- Each ram guide on a gantry carriage stands on two of these, one in front of the ram and one behind, the second turned round.
- On top: two upright walls, 15 mm thick, with inner faces 328 mm apart.
- On the front foot only: the guide's upright plate is welded along the long edge nearer the ram, and a rib 15 mm thick runs from it across the middle of the foot, to 15 mm from the other long edge.
- Below: a flat steel deck 24 mm thick, which can be threaded where needed.
- Room on the deck: 400 x 170 mm for each foot.
- Load: in an end-stop blow across the machine, one side of a foot is pulled up with 22 kN.
- The guide must return to the same place after removal.
- 24 a year.

The two walls measure 358 mm over their outsides, so the foot is 366 mm long and leaves 4 mm at each end for a weld. It is 150 mm wide.

Screws belong close to the walls that pull on them. Four M16 stand at 135 mm from the middle, 29 mm inside the walls. The 22 kN pull then bends the plate with 0.64 kN m, or 94 MPa through the line of holes at 19.5 mm thickness. Two more M16 share one long edge, the one away from the ram, 35 mm either side of the middle, so that the front foot's rib passes between them. All six holes are 17.5 mm and leave the place to a dowel: one reamed hole of 8.03 mm per foot. Two feet make two dowels, which fix position and angle.

S355, laser cut from 20 mm plate. After welding, both feet are ground in one plane, and the dowel holes are reamed together with the deck.

CAD program (build123d, mm):

```python
"""Guide foot."""

from build123d import *

BOTH = (-1, 1)


def grid(dx, dy, x=0, y=0):
    """The four corners of a hole pattern."""
    return [(x + i * dx / 2, y + j * dy / 2) for i in BOTH for j in BOTH]


def row(count, pitch, middle=0):
    """Evenly spaced stations about a middle."""
    return [middle + pitch * (k - (count - 1) / 2) for k in range(count)]


CLEAR = {3: 3.2, 4: 4.5, 5: 5.5, 6: 6.6, 8: 9, 10: 11, 12: 13.5, 14: 16, 16: 17.5, 20: 22}
DOWEL_SLIP = 8.03
SEAT_STOCK = 0.5  # ground off the joint faces of plates after welding
GUIDE_FOOT = (366, 150, 20 - SEAT_STOCK)
GUIDE_FOOT_SCREWS, GUIDE_DOWEL = grid(270, 90) + [(x, -45) for x in row(2, 70)], (-135, 0)


def drill(d, spots, face=Location(), depth=None):
    """Holes at spots on a face, right through unless a depth is given."""
    with Locations(*[face * Pos(*spot) for spot in spots]):
        Hole(d / 2, depth)


def drilled_plate(size, *patterns, corner=6):
    """A rectangular plate with round corners and patterns of (diameter, spots)."""
    with BuildPart() as plate:
        with BuildSketch():
            RectangleRounded(*size[:2], corner)
        extrude(amount=size[2])
        for d, spots in patterns:
            drill(d, spots)
    return plate.part


result = drilled_plate(GUIDE_FOOT, (CLEAR[16], GUIDE_FOOT_SCREWS), (DOWEL_SLIP, [GUIDE_DOWEL]))
```
